- Cover on the left sliding shoe of a fast gantry.
- Datum: the outer front corner of the shoe's flat top, 270 mm long and 16 mm thick. The cross beam ends 100 mm inward and stands 72 mm high.
- It covers ten sunk screw heads, the last 244.5 mm back and the innermost 82.5 mm inward.
- The shoe has two M6 threads right through it for the cover's screws, 18 mm inward, 11 and 244 mm back.
- An encoder cable rises through a 14 mm hole, 20 mm inward and 190 mm back, and leaves upward.
- A junction box stands on top, on two M4 screws 116 mm apart, centred 50 mm inward and 125 mm back.
- Staff push the dead gantry by it with 200 N.
- At the front end of its travel the shoe runs onto a 38 mm rubber buffer, which pushes with 7 kN at most. The buffer is centred 24 mm inward and 8 mm below the shoe's top, so it reaches 11 mm above that top.
- It speeds up at 34 m/s², so at most 2.5 kg.
- 300 a year.

This cover is also a push handle, and thin sheet would dent. I mill it from a block of 6061-T6, 98 x 255 x 76 mm. That reaches past the last screw head and stops 2 mm short of the beam.

A solid block would weigh 5.1 kg. One deep pocket from below brings it to about 2 kg. It leaves side walls of 9 mm, end walls of 22 mm and a top of 8 mm. The pocket's 14 mm corner radii let a stout cutter go down its 68 mm of depth.

The thick end walls hold the two M6 x 80 screws that reach down into the shoe, with their heads sunk in the top. The top is thick enough for the junction box's M4 threads. A 14 mm hole in it lies straight above the one in the shoe, so the encoder cable passes without a bend.

The front wall stands flush with the shoe, so the buffer strikes its foot too. About a third of the buffer's working face bears there, which makes some 2.2 kN. The two screws clamp with some 9 kN each, and at a friction of 0.15 that holds 2.7 kN. Should the cover slip all the same, it moves by the play in its screw holes, 0.6 mm at most, and the screws then hold it in shear.

The part in build123d (millimetres):

```python
"""Left end box, drawn where it stands in the machine: the brief's datum is at (-700, -235, 1016), with inward along +X, back along +Y and up along +Z."""

import math
from typing import NamedTuple
from build123d import *

X, Y, Z = Vector(1, 0, 0), Vector(0, 1, 0), Vector(0, 0, 1)
HALF_TURN = Rot(0, 0, 180)
ADD, CUT = Mode.ADD, Mode.SUBTRACT
LEFT, RIGHT = -1, 1
STANDING = (Align.CENTER, Align.CENTER, Align.MIN)


def facing(point, way, x_dir=None):
    """A place at point whose z runs along way."""
    return Location(Plane(Vector(point), x_dir=x_dir, z_dir=Vector(way)))


def sketch(plane, corners):
    """A polygon; a third number on a corner is its radius."""
    with BuildSketch(plane) as outline:
        with BuildLine():
            Polyline(*[corner[:2] for corner in corners], close=True)
        make_face()
        for u, v, radius in [corner for corner in corners if len(corner) > 2]:
            fillet(outline.vertices().sort_by_distance((u, v, 0))[0], radius)
    return outline.sketch


def prism(axis, a, b, corners, mode=ADD):
    """Extrudes an outline from a to b: (y, z) along X, (x, z) along Y, (x, y) along Z."""
    low, high = sorted((a, b))
    plane = Plane.YZ.offset(low) if axis is X else Plane.XZ.offset(-low) if axis is Y else Plane.XY.offset(low)
    extrude(sketch(plane, corners), high - low, dir=axis, mode=mode)


def oblong(us, vs, radius=0):
    """The corners of a rectangle."""
    return [(u, v, radius) if radius else (u, v) for u, v in ((us[0], vs[0]), (us[1], vs[0]), (us[1], vs[1]), (us[0], vs[1]))]


def about(middle, size):
    return middle - size / 2, middle + size / 2


def rounds(points, way, d, length, mode=ADD):
    """Cylinders that start at the points and run along way."""
    with Locations(*[facing(point, way) for point in points]):
        Cylinder(d / 2, length, align=STANDING, mode=mode)


def holes(points, way, d, depth):
    rounds(points, way, d, depth, CUT)


def handed(side):
    """Turns the right-hand piece that is being built into the left-hand one."""
    if side == LEFT:
        mirror(about=Plane.YZ, mode=Mode.REPLACE)


CAP = "ISO4762"
BUTTON = "ISO7380"
SUNK = "ISO10642"
PITCH = {2: 0.4, 2.5: 0.45, 3: 0.5, 4: 0.7, 5: 0.8, 6: 1, 8: 1.25, 10: 1.5, 20: 2.5}
CLEARANCE = {2: 2.4, 2.5: 2.9, 3: 3.4, 4: 4.5, 5: 5.5, 6: 6.6, 8: 9, 10: 11}
COUNTERBORE = {2: 4.4, 2.5: 5.5, 3: 6.5, 4: 8.5, 5: 9.5, 6: 11, 8: 15, 10: 18}


class Screws(NamedTuple):
    """A pattern of like screws: where the heads bear, the way the shanks point, and the thickness they pass."""
    kind: str
    d: float
    length: float
    grip: float
    way: Vector
    seats: list

    def at(self, place):
        moved = lambda point: (place * Pos(point)).position
        return self._replace(way=moved(self.way) - place.position, seats=[moved(seat) for seat in self.seats])

    def hand(self, side):
        flip = lambda point: Vector(side * Vector(point).X, Vector(point).Y, Vector(point).Z)
        return self._replace(way=flip(self.way), seats=[flip(seat) for seat in self.seats])

    def along(self, distance):
        return [Vector(seat) + self.way * distance for seat in self.seats]

    @property
    def thread_end(self):
        return self.length + 1.5 * PITCH[self.d] + 0.2

    @property
    def threads(self):
        """The tapped holes of a bought part that takes these screws."""
        return [{"male": False, "d": self.d, "pitch": PITCH[self.d], "from": list(a), "to": list(b)}
                for a, b in zip(self.along(self.grip), self.along(self.thread_end))]


def clearance(screws, sunk=0):
    """Clearance holes; sunk is the depth of a counterbore above the seat."""
    holes(screws.along(-0.5), screws.way, CLEARANCE[screws.d], screws.grip + 1)
    if sunk:
        holes(screws.along(-sunk), screws.way, COUNTERBORE[screws.d], sunk)
    if screws.kind == SUNK:
        with Locations(*[facing(seat, screws.way) for seat in screws.seats]):
            Cone(1.12 * screws.d, 0, 1.12 * screws.d, align=STANDING, mode=CUT)


def tapped(screws, through=0):
    """Tapped holes: through a wall of that thickness, or blind with the tap drill's run-on."""
    pitch, end = PITCH[screws.d], screws.grip + through if through else screws.thread_end
    holes(screws.along(screws.grip - 0.5), screws.way, screws.d, end - screws.grip + (1 if through else 0.5))
    if not through:
        holes(screws.along(end), screws.way, screws.d - pitch, 1.6 * pitch)


HALF_D = 833
SWITCH_AT = (-640, 772)
PIVOT_Y = 88
PIVOT_Z = 996
HOOD_OPENS = 35
SPRING_X, SPRING_FOOT, SPRING_HEAD = 726.5, (128, 970), (640, 997)   # the springs' lever grows from 28 to 46 as the hood opens
Y_RANGE, SHOE_Y, SHOE_L = (-465, 665), -100, 270
SHOE_X, SHOE_Z = (515, 700), (1000, 1016)
Y_SCALE_X = 680
BEAM_Y = (-200, -80)
X_POSE, X_HALF_TRAVEL = -10, 380
CARRIAGE_Y = (-52, -40)
NOZZLES, LEAN, CONE_L, Z_STROKE = 14, 20, 190, 16
Z_OVER = 0.5   # Z's upper stop lies this far above the place where jaw and raceway line up
WORK_Z, TIP_Z = 892, 904
BASE_T, STAR_STANDOFF = 8, 75
NOZZLE_X, NOZZLE_Y = -25, CARRIAGE_Y[1] + BASE_T + STAR_STANDOFF
LANE, LANE_RANGE, FIXED_RAIL_Y = 300, (50, 460), -238
RAIL_T = 12
GUIDE_Y, EDGE_STRIP = 2.2, 2.95   # the board's edge runs GUIDE_Y off the rail; belt, blade and lip keep to its free 3 mm (IPC-9851)
RAIL_GAPS = [lane + 2 * GUIDE_Y for lane in (LANE, *LANE_RANGE)]   # as drawn, least and most
PULLEY_Z = 865
SECTIONS = [(-273, -723), (225, -225), (273, 723)]   # x of the driven pulley and of the idler
POST_X = 450
ROD_Z, LEAD_Z, LEAD = 735, 785, 3
LIFT_Z, LIFT_STROKE, CLAMP_STROKE = (769, 779), 30, 9
SLOTS, SLOT_PITCH, SLOT_X = 60, 12.5, -400
FEEDERS = [(6, 6, "silver"), (16, 4, "blue"), (20, 4, "grey"), (26, 5, "grey"), (32, 3, "white"), (38, 2, "grey"), (42, 2, "grey"), (46, 3, "grey"),
           (50, 2, "white"), (52, 2, "grey"), (54, 1, "white"), (55, 1, "blue"), (56, 1, "blue"), (57, 1, "white"), (58, 1, "white"), (59, 1, "white")]
CART_X = -18
DRAWER_Y = (-1110, -600)
DESK_X = (590, 778)
DESK_LINE = [(-917, 1120), (-950, 1120), (-1020, 1056), (-1020, 1030)]
SWITCH_PLACE = facing((SWITCH_AT[0], -HALF_D, SWITCH_AT[1]), -Y, X)
SPRING_L = math.dist(SPRING_FOOT, SPRING_HEAD)
DESK_WAY = (Vector(0, *DESK_LINE[1]) - Vector(0, *DESK_LINE[2])).normalized()
DESK_PLACE = facing((Vector(sum(DESK_X), *DESK_LINE[1]) + Vector(0, *DESK_LINE[2])) / 2, X.cross(DESK_WAY), X)
BUTTONS_X = (-53, 0, 53)
LIP_Z = 170
END_BOX_X, END_BOX_Y, END_BOX_TOP = (602, SHOE_X[1]), (SHOE_Y - SHOE_L / 2, SHOE_Y + 120), 1092
END_BOX_SCREWS = Screws(CAP, 6, 80, 69, -Z, [(682, y, SHOE_Z[1] + 69) for y in (END_BOX_Y[0] + 11, END_BOX_Y[1] - 11)])
MAST_SCREWS = Screws(CAP, 6, 20, 8, -Y, [(624, END_BOX_Y[1] + 8, z) for z in (1032, 1076)])
SCALE_LEAD = (Y_SCALE_X, SHOE_Y + 55)
JUNCTION_PLACE = Pos(-650, SHOE_Y - 10, END_BOX_TOP)
JUNCTION_SCREWS = Screws(BUTTON, 4, 8, 2, -Z, [(0, y, 2) for y in (-58, 58)])


def make_end_box(side):
    """Covers the block screws and the encoder lead that comes up through the shoe."""
    with BuildPart() as part:
        prism(Z, SHOE_Z[1], END_BOX_TOP, oblong(END_BOX_X, END_BOX_Y, 5))
        prism(Z, SHOE_Z[1], END_BOX_TOP - 8, oblong((END_BOX_X[0] + 9, END_BOX_X[1] - 9), (END_BOX_Y[0] + 22, END_BOX_Y[1] - 22), 14), CUT)
        clearance(END_BOX_SCREWS, sunk=8)
        holes([(*SCALE_LEAD, END_BOX_TOP - 8)], Z, 14, 8)
        handed(side)
        tapped(MAST_SCREWS) if side == RIGHT else tapped(JUNCTION_SCREWS.at(JUNCTION_PLACE), through=8)
    return part.part


CARRIAGE = Pos(X_POSE, 0, 0)
X_BUFFER_AT = (-47, 1052)
HEAD = Pos(NOZZLE_X, NOZZLE_Y, TIP_Z)   # on the carriage
STAR = Pos(0, 0, CONE_L) * Rot(0, -LEAN, 0)   # the cone's apex, z along the star's shaft
STATIONS = [k * 360 / NOZZLES for k in range(NOZZLES)]
FACET_X = 15
SEGMENT_RAIL = facing((FACET_X, 0, 51), -X, Y)
SEGMENT_BLOCK = Pos(0, 0, 10) * SEGMENT_RAIL
Z_FACE_X = -60
Z_BLOCK = facing((Z_FACE_X, 0, 90), X, Y)


def station(angle):
    """Carries a segment from the working station to the one at that angle."""
    return STAR * Rot(0, 0, angle) * STAR.inverse()


FIXED_RAIL, MOVING_RAIL = Pos(0, FIXED_RAIL_Y, 0), Pos(0, FIXED_RAIL_Y + RAIL_GAPS[0], 0) * HALF_TURN   # a rail is drawn from its inner face
CLAMP_Y, CLAMP_TOP = (GUIDE_Y + EDGE_STRIP - 1, GUIDE_Y + EDGE_STRIP), WORK_Z - CLAMP_STROKE
MAGAZINE_Y = (-RAIL_T - 30, -RAIL_T)
CHANGER_STROKE = 4
CHANGER_AT = (-150, MAGAZINE_Y[0] - 6.5, 880)   # the cylinder's rear end


def pulley_place(x, y=0):
    return facing((x, y, PULLEY_Z), Y, X)


TAPE_X = 4.05   # every tape's left edge; its holes lie 1.75 from it (EIA-481)
SPROCKET_AT = (-383, 865.2)
SPROCKET_X = about(TAPE_X + 1.75, 0.8)
TABLE_MIDDLE = SLOT_X + SLOTS * SLOT_PITCH / 2
CUT_Z, CUT_STROKE = 605, 30
BLADE_TIP_Y = -343


def slot_x(slot):
    return SLOT_X + slot * SLOT_PITCH


HOOD_SWITCH_X = (711, 735)
HOOD_SWITCH_Y = (-800, -690)
LOCK_AT = (sum(HOOD_SWITCH_X) / 2, HOOD_SWITCH_Y[0], 976)
LOCK_STROKE = 12


def up(place):
    return place.z_axis.direction


HEAD_PLACE = CARRIAGE * HEAD
STAR_PLACE = HEAD_PLACE * STAR
SEGMENT_PLACES = [HEAD_PLACE * station(angle) for angle in STATIONS]


def spring_place(hood, side):
    return facing((side * SPRING_X, hood * SPRING_FOOT[0], SPRING_FOOT[1]), (0, hood * (SPRING_HEAD[0] - SPRING_FOOT[0]), SPRING_HEAD[1] - SPRING_FOOT[1]), X)


HOODS, SIDES = {"rear": 1, "front": -1}, {"left": LEFT, "right": RIGHT}


def joint(name, kind, on, moves, at, axis, limits=None, **more):
    return {"name": name, "type": kind, "on": on, "moves": moves, "at": list(Vector(at)), "axis": list(Vector(axis)), **({"range": list(limits)} if limits else {}), **more}


def stop(name, at, *between):
    return {"joint": name, "at": at, "between": list(between)}


def drive(name, by, rated, peak, speed, **more):
    return {"joint": name, "by": by, "rated": rated, "peak": peak, "speed": speed, **more}


X_RANGE = (-X_HALF_TRAVEL - X_POSE, X_HALF_TRAVEL - X_POSE)
WIDTH_RANGE = [lane - LANE for lane in LANE_RANGE]
JOINTS = [
    joint("y", "slide", "frame", "gantry", (0, SHOE_Y, SHOE_Z[0]), Y, Y_RANGE),
    joint("x", "slide", "gantry", "carriage", (X_POSE, BEAM_Y[1], X_BUFFER_AT[1]), X, X_RANGE),
    joint("star", "hinge", "carriage", "star", STAR_PLACE.position, up(STAR_PLACE)),
    joint("z", "slide", "carriage", "z mover", (HEAD_PLACE * Z_BLOCK).position, -Z, (-Z_OVER, Z_STROKE)),
    joint("width", "slide", "frame", "moving rail", (0, FIXED_RAIL_Y + RAIL_GAPS[0], ROD_Z), Y, WIDTH_RANGE),
    joint("left lead screw", "hinge", "frame", "left lead screw", (-POST_X, 0, LEAD_Z), Y),
    joint("right lead screw", "hinge", "frame", "right lead screw", (POST_X, 0, LEAD_Z), Y),
    joint("lift", "slide", "frame", "lift table", (0, 0, LIFT_Z[0]), Z, (0, LIFT_STROKE)),
    joint("changer", "slide", "frame", "lock plate", (FIXED_RAIL * Pos(CHANGER_AT)).position, X, (0, CHANGER_STROKE)),
    joint("cutter", "slide", "frame", "blade", (TABLE_MIDDLE, BLADE_TIP_Y, CUT_Z), Y, (0, CUT_STROKE)),
    joint("drawer", "slide", "frame", "drawer", (CART_X, DRAWER_Y[0], LIP_Z), -Y, (0, 400), comes_out=True),
    joint("main switch", "hinge", "frame", "main switch", SWITCH_PLACE.position, Y, (-90, 0), holds_by=["Main switch-1", "Main switch knob-1"]),
]
STOPS = [
    stop("y", Y_RANGE[0], "Right shoe-1", "Y buffer-1"), stop("y", Y_RANGE[1], "Right shoe-1", "Y buffer-2"),
    stop("x", X_RANGE[0], "Buffer pad-1", "X buffer-1"), stop("x", X_RANGE[1], "Buffer pad-2", "X buffer-2"),
    stop("z", -Z_OVER, "Z mover-1", "Z plate-1"), stop("z", Z_STROKE, "Z mover-1", "Z plate-1"),
    stop("width", WIDTH_RANGE[0], "Ball bush-1", "Stop collar-1"), stop("width", WIDTH_RANGE[1], "Slider-1", "Conveyor post-3"),
    stop("drawer", 0, "Drawer front-1", "Left drawer runner-1"),
]
COUPLES = [
    {"follows": "left lead screw", "drive": "width", "ratio": -360 / LEAD, "between": ["Lead screw-1", "Lead nut-1"], "unit": True},
    {"follows": "right lead screw", "drive": "left lead screw", "between": ["Width pulley-2", "Width pulley-1"], "belt": "Width belt-1"},
]
DRIVES = [
    drive("y", ["Y magnets-3", "Y coil-1"], 840, 1800, 2000),   # both coils together, one under each shoe
    drive("x", ["X magnets-1", "X coil-1"], 200, 600, 2500),
    drive("star", ["Star stator-1", "Star rotor-1"], 1.5, 4.5, 1500),
    drive("z", ["Z magnets-1", "Z coil-1"], 18, 60, 1200),   # both coils together
    drive("width", ["Width motor-1", "Width motor rotor-1"], 250, 300, 25),
    drive("lift", ["Lift cylinder-1", "Lift piston-1"], 400, 400, 150),   # 200 N are left to clamp the board
    drive("changer", ["Changer cylinder-1", "Changer rod-1"], 10, 10, 100),
    drive("cutter", ["Cutter cylinder-1", "Cutter slide-1"], 800, 800, 200),
]
FOLLOWERS, LOOPS = [], []
for k, place in enumerate(SEGMENT_PLACES, 1):
    JOINTS += [joint(f"segment {k}", "slide", "star", f"segment {k}", (place * SEGMENT_BLOCK).position, -up(place), (-Z_OVER, Z_STROKE)),
               joint(f"nozzle {k}", "hinge", f"segment {k}", f"nozzle {k}", place.position, up(place))]
    FOLLOWERS.append({"joint": f"segment {k}", "between": [f"Follower-{k}", "Lower jaw-1", "Raceway-1", "Raceway-2"], "toward": 1})   # the upper jaw drives it, not its weight
    DRIVES.append(drive(f"nozzle {k}", [f"Nozzle motor-{k}", f"Nozzle sleeve-{k}"], 0.003, 0.009, 3600))
for r, (name, rail, body) in enumerate((("fixed rail", FIXED_RAIL, "frame"), ("moving rail", MOVING_RAIL, "moving rail"))):
    JOINTS.append(joint(f"{name} clamp", "slide", body, f"{name} clamp", (rail * Pos(0, CLAMP_Y[0], CLAMP_TOP)).position, Z, (0, CLAMP_STROKE)))
    FOLLOWERS.append({"joint": f"{name} clamp", "between": [f"Clamp blade-{r + 1}", "Lift table-1"], "toward": -1})
    for k, pulleys in enumerate(SECTIONS, 1):
        driven, idler, n = f"{name} drive {k}", f"{name} idler {k}", r * len(SECTIONS) + k
        JOINTS += [joint(wheel, "hinge", body, wheel, (rail * pulley_place(x)).position, Y) for wheel, x in zip((driven, idler), pulleys)]
        COUPLES.append({"follows": idler, "drive": driven, "between": [f"Idler pulley-{n}", f"Drive pulley-{n}"], "belt": f"Edge belt-{n}"})
        DRIVES.append(drive(driven, [f"Belt motor-{n}", f"Belt motor shaft-{n}"], 0.3, 0.4, 1430))
for k, (slot, _, _) in enumerate(FEEDERS, 1):
    JOINTS.append(joint(f"feed {k}", "hinge", "frame", f"sprocket {k}", (slot_x(slot) + SPROCKET_X[0], *SPROCKET_AT), -X))
    DRIVES.append(drive(f"feed {k}", [f"Feed motor-{k}", f"Feed motor output-{k}"], 0.15, 0.3, 360))
SPRING_OPEN = (Pos(0, PIVOT_Y, PIVOT_Z) * Rot(HOOD_OPENS, 0, 0) * Pos(0, SPRING_HEAD[0] - PIVOT_Y, SPRING_HEAD[1] - PIVOT_Z)).position - Vector(0, *SPRING_FOOT)
for h, (name, hood) in enumerate(HOODS.items()):
    lock, n = f"{name} lock", 1 + (hood > 0)
    JOINTS.append(joint(lock, "slide", "frame", lock, (-hood * LOCK_AT[0], -hood * LOCK_AT[1], LOCK_AT[2]), Y * -hood, (0, LOCK_STROKE)))
    DRIVES.append(drive(lock, [f"Hood switch-{n}", f"Lock bolt-{n}"], 8, 8, 100))
    JOINTS.append(joint(f"{name} hood", "hinge", "frame", f"{name} hood", (0, hood * PIVOT_Y, PIVOT_Z), X * hood, (0, HOOD_OPENS), after={lock: LOCK_STROKE},
                        holds_by=[f"Gas spring tube-{2 * h + 1}", f"Gas spring rod-{2 * h + 1}"]))
    STOPS.append(stop(f"{name} hood", 0, f"Hood band-{h + 1}", f"Hood buffer-{2 * h + 1}"))
    for hand, side in SIDES.items():
        spring, place = f"{name} {hand} spring", spring_place(hood, side)
        JOINTS += [joint(f"{spring} swing", "hinge", "frame", f"{spring} rod", place.position, X * hood, (0, 45)),
                   joint(f"{spring} stroke", "slide", f"{spring} rod", f"{spring} tube", place.position, up(place), (0, math.ceil(SPRING_OPEN.length - SPRING_L)))]
        LOOPS.append({"between": [f"{spring} tube", f"{name} hood"], "at": [side * SPRING_X, hood * SPRING_HEAD[0], SPRING_HEAD[1]], "axis": [1, 0, 0]})
for x, key, base in zip(BUTTONS_X, ("Start key", "Stop mushroom", "Halt key"), ("Push button base-1", "Stop button base-1", "Push button base-2")):
    JOINTS.append(joint(key.lower(), "slide", "frame", key.lower(), (DESK_PLACE * Pos(x, 0, 0)).position, -up(DESK_PLACE), (0, 4 if x == 0 else 2), holds_by=[base, f"{key}-1"]))

result = make_end_box(LEFT)
```
